A radio-controlled carrier needs a housing for its control electronics under the front of its deck. Depths are measured back from the deck's front edge, heights down from its underside.
- It hangs between two upright 20 mm square tubes. Their inner faces are 128 mm apart; they lie 40 to 60 mm back and reach 104 mm down.
- A skirted lid closes the front. Its outer face is 3.5 mm ahead of the housing's rim, with a gasket between. Four M5 screws enter from the sides, 7.5 mm behind the rim and 30 mm above and below the middle.
- The lid's stop button stands 27 mm proud, and must project 5 to 10 mm past the deck. Switches reach 34 mm behind the lid's face.
- Inside: a board 108 x 60 x 1.6 mm, with holes at 100 x 52 mm and 9 mm of plugs on it.
- Three cables enter from below through M12 glands with 18 mm nuts.
- Room for the housing, without its glands: 10 to 125 mm down.
- Rain, hosing, condensation; 300 a year.

Depth comes first. With the rim 22 mm behind the deck's edge, the button projects 8.5 mm. A box 48 mm deep then covers the full width of both hanging tubes, and leaves 16 mm behind the switches for their leads.

The box is 128 x 96 mm, so its flat sides meet the hanging tubes and can be welded to them. It is 1.5 mm DC01, laser-cut with all its holes and folded as one pan. At 300 a year a drawing or moulding tool wouldn't pay. The corners are welded shut before painting, as a folded corner leaks.

The back has four 4.2 mm holes for pressed-in standoffs, 12 mm above centre to leave room below the board for the switches and cables. Four 6.4 mm holes in the sides take press nuts, because 1.5 mm sheet is too thin for an M5 thread. The underside has three 12.2 mm gland holes at 26 mm pitch, and a 2 mm weep hole for condensation.

The model, in CadQuery:

```python
"""Control box, drawn lying on its back.

The origin is the middle of the back's outer face, 70 mm behind the deck's front edge and 64 mm below its underside.
z runs forward to the open rim, y up, and x to the carrier's left.
"""

import cadquery as cq

SIDES = (1, -1)  # left, right
SHEET = 1.5  # bent over a radius of one thickness
GLAND_HOLE = 12.2
WEEP_HOLE = 2
CLINCH_HOLE, STANDOFF_HOLE = 6.4, 4.2
CONTROL_W = 128
CONTROL_H = 96
CONTROL_D = 48
PANEL_SCREW_Y, PANEL_SCREW_Z = 30, 40.5
INLET_PITCH, INLET_Z, WEEP_AT = 26, 25, (50, 10)  # three glands and a weep hole in the box's underside
BOARD_AT = 12
BOARD_HOLES = [(x, y) for x in (-50, 50) for y in (-26, 26)]
# The corners of the control box are welded shut before painting; they are drawn as folded
CORNER_GAP, EAR_FROM = 0.2, 1  # at a pan's corners

length, width, height = CONTROL_W, CONTROL_H, CONTROL_D
bend = 2 * SHEET


def folded(plane, span, across):
    """The base with two opposite walls, and the ears that lengthen the walls above the bends."""
    ear_h = height - bend - EAR_FROM
    return (
        cq.Workplane(plane)
        .moveTo(-span / 2, height)
        .vLineTo(bend)
        .tangentArcPoint((bend, -bend))
        .hLineTo(span / 2 - bend)
        .tangentArcPoint((bend, bend))
        .vLineTo(height)
        .hLine(-SHEET)
        .vLineTo(bend)
        .tangentArcPoint((-SHEET, -SHEET))
        .hLineTo(-span / 2 + bend)
        .tangentArcPoint((-SHEET, SHEET))
        .vLineTo(height)
        .close()
        .extrude(across / 2 - bend, both=True)
        .pushPoints([(s * (span - SHEET) / 2, height - ear_h / 2) for s in SIDES])
        .rect(SHEET, ear_h)
        .extrude(across / 2 - SHEET - CORNER_GAP, both=True)
    )


box = folded("XZ", length, width).union(folded("YZ", width, length))

standoffs = (
    cq.Workplane("XY")
    .pushPoints([(x, y + BOARD_AT) for x, y in BOARD_HOLES])
    .circle(STANDOFF_HOLE / 2)
    .extrude(2 * SHEET, both=True)
)
panel_screws = (
    cq.Workplane("YZ")
    .pushPoints([(s * PANEL_SCREW_Y, PANEL_SCREW_Z) for s in SIDES])
    .circle(CLINCH_HOLE / 2)
    .extrude(length, both=True)
)
inlets = (
    cq.Workplane("XZ")
    .pushPoints([(k * INLET_PITCH, INLET_Z) for k in (-1, 0, 1)])
    .circle(GLAND_HOLE / 2)
    .extrude(width)
)
weep = cq.Workplane("XZ").center(*WEEP_AT).circle(WEEP_HOLE / 2).extrude(width)

result = box.cut(standoffs).cut(panel_screws).cut(inlets).cut(weep)
```
